A gearmotor in a sealed housing is carried by the shaft it drives. This bracket only keeps its body from turning, and must let it find its own line. Datum: the gearmotor's front face and axis.

- Gearmotor: 36 mm across, 22 mm pilot boss, four M3 holes on a 28 mm circle at 45°.
- Support: two rubber grommets for a 10 mm hole in a 2 mm panel. They sit 23 mm to each side of the axis, 11 mm behind the face, on a panel whose underside is 20 mm above the axis.
- Torque: 3 N m, with short peaks of 6 N m.
- Room: 64 mm wide, and 20 mm below the axis.
- 30,000 a year.

The grommets want a 2 mm panel at right angles to the motor's face, so one bend in 2 mm sheet makes the whole bracket. At 30,000 a year it comes off a progressive die. Stainless 304 needs no coating that could flake into the housing.

With 46 mm between the grommets, 3 N m puts 65 N on each. At 11 mm from the face that bends half the leg's width with about 35 MPa, or 70 MPa at the peak, which is low for this steel.

The face has a 22.2 mm bore for the pilot boss. Separate screw holes would leave a web of only 1.3 mm beside it, thinner than the sheet, so I let them open into the bore as 3.2 mm slots. The leg reaches back 19 mm, which leaves 3 mm of metal behind the grommet holes. Overall width is 62 mm.

The model, in FreeCAD:

```python
"""Motor bracket. The gearmotor's face lies on Z = 0; Y is up."""

import math
import FreeCAD as App
import Part
from FreeCAD import Vector

MOTOR_BOSS = 22
MOTOR_PCD = 28
BRACKET_T, BRACKET_W, BRACKET_FOOT, BRACKET_SEAT, BRACKET_LEG, BRACKET_HOLE = 2, 62, 18.5, 20, 19, (11, 23)
BRACKET_R, BRACKET_BORE, BRACKET_SLOT = 3, MOTOR_BOSS + 0.2, 3.2
GROMMET = (7, 10, 14, 1.8)  # bore, groove, outside, flange: each gearmotor rides on its output shaft, and its bracket takes only the torque
Y = Vector(0, 1, 0)
Z = Vector(0, 0, 1)
BOTH, DIAGONALS = (1, -1), (45, 135, 225, 315)


def bend(radius):
    """A quarter round of the section, from the face plate to the leg, about the bend's centre."""
    y, z = BRACKET_SEAT - BRACKET_T, -BRACKET_T
    c = radius * math.cos(math.radians(45))
    x = -BRACKET_W / 2
    return Part.Arc(Vector(x, y, z + radius), Vector(x, y + c, z + c), Vector(x, y + radius, z)).toShape()


def slot(length, width):
    """A slot along X, length between its centres, as deep as the plate."""
    a, r = length / 2, width / 2
    wire = Part.Wire([
        Part.makeLine(Vector(-a, -r, 0), Vector(a, -r, 0)),
        Part.Arc(Vector(a, -r, 0), Vector(a + r, 0, 0), Vector(a, r, 0)).toShape(),
        Part.makeLine(Vector(a, r, 0), Vector(-a, r, 0)),
        Part.Arc(Vector(-a, r, 0), Vector(-a - r, 0, 0), Vector(-a, -r, 0)).toShape(),
    ])
    return Part.Face(wire).extrude(Vector(0, 0, BRACKET_T))


top = BRACKET_SEAT + BRACKET_T
side = -BRACKET_W / 2
inner, outer = bend(BRACKET_T), bend(2 * BRACKET_T)
leg = Part.makePolygon([
    Vector(side, BRACKET_SEAT, -BRACKET_T),
    Vector(side, BRACKET_SEAT, -BRACKET_LEG),
    Vector(side, top, -BRACKET_LEG),
    Vector(side, top, -BRACKET_T),
])
plate = Part.makePolygon([
    Vector(side, BRACKET_SEAT - BRACKET_T, BRACKET_T),
    Vector(side, -BRACKET_FOOT, BRACKET_T),
    Vector(side, -BRACKET_FOOT, 0),
    Vector(side, BRACKET_SEAT - BRACKET_T, 0),
])
section = Part.Wire(leg.Edges + [outer] + plate.Edges + [inner])
bracket = Part.Face(section).extrude(Vector(BRACKET_W, 0, 0))

# the free corners of the plate and of the leg
corners = []
for e in bracket.Edges:
    c = e.CenterOfMass
    if abs(abs(c.x) - BRACKET_W / 2) < 1e-4 and (abs(c.y + BRACKET_FOOT) < 1e-4 or abs(c.z + BRACKET_LEG) < 1e-4):
        corners.append(e)
bracket = bracket.makeFillet(BRACKET_R, corners)

bore = Part.makeCylinder(BRACKET_BORE / 2, BRACKET_T)
bore.rotate(Vector(0, 0, 0), Z, DIAGONALS[0])  # the seam falls in a slot
bracket = bracket.cut(bore)
for angle in DIAGONALS[:2]:  # the screws' holes open into the bore, as no punch leaves so thin a web
    bracket = bracket.cut(slot(MOTOR_PCD, BRACKET_SLOT).rotated(Vector(0, 0, 0), Z, angle))

for s in BOTH:
    at = Vector(s * BRACKET_HOLE[1], BRACKET_SEAT, -BRACKET_HOLE[0])
    bracket = bracket.cut(Part.makeCylinder(GROMMET[1] / 2, BRACKET_T, at, Y))

result = bracket
Part.show(result)
```
